- Two of these join the side rails of a wheeled stand's base and hold up the plate on which a column stands.
- The rails are parallel, 40 mm high, with 331 mm between their facing sides.
- The base plate lies on top, level with the rails' upper faces.
- Beside the piece, a thick pad starts 15 mm from its centre line, and beside one of the two a motor starts at 14 mm. Below, wires pass 42 mm under the plate, and at one end a control box lies 41 mm under it.
- Load: up to 1,250 N downward, at worst in the middle.
- The frame is welded, then washed and powder coated.
- Needed: 2,000 a year.

Taken as a beam on two ends with the load in its middle, the piece sees 1,250 x 331 / 4 = 103 N m. A 25 x 40 x 2 mm box tube in S235, on edge, has about 2,450 mm³ and is stressed to some 42 N/mm². At the edge of the vent hole it is about three times that, some 125 N/mm², still well below the 235 N/mm² at which the steel yields. It is as high as the rails, so the plate rests on all of them. It leaves 2.5 mm to the pad, 1.5 mm to the motor, 2 mm above the wires and only 1 mm above the control box, so the weld under that end must be ground flush.

The ends are sawn square at 331 mm and butt against the rails' sides, which close them. Sealed air would blow through the last weld, so one 6 mm hole is drilled in the middle of the lower wall. It also lets washing liquid drain.

CAD program (CadQuery, mm):

```python
"""Cross tube."""

import cadquery as cq

LEG_W, LEG_H, LEG_WALL, LEG_R = 25, 40, 2, 3
RAIL_Y = 178
CROSS_L = 2 * RAIL_Y - LEG_W
VENT_HOLE = 6


def tube(w, h, wall, r, length):
    """Steel box section along x from 0."""
    outer = cq.Workplane("YZ").rect(w, h).extrude(length).edges("|X").fillet(r)
    inner = (
        cq.Workplane("YZ")
        .rect(w - 2 * wall, h - 2 * wall)
        .extrude(length)
        .edges("|X")
        .fillet(r - wall)
    )
    return outer.cut(inner)


vent = (
    cq.Workplane("XY", origin=(CROSS_L / 2, 0, -LEG_H / 2))
    .circle(VENT_HOLE / 2)
    .extrude(LEG_WALL)
)

result = tube(LEG_W, LEG_H, LEG_WALL, LEG_R, CROSS_L).cut(vent)
```
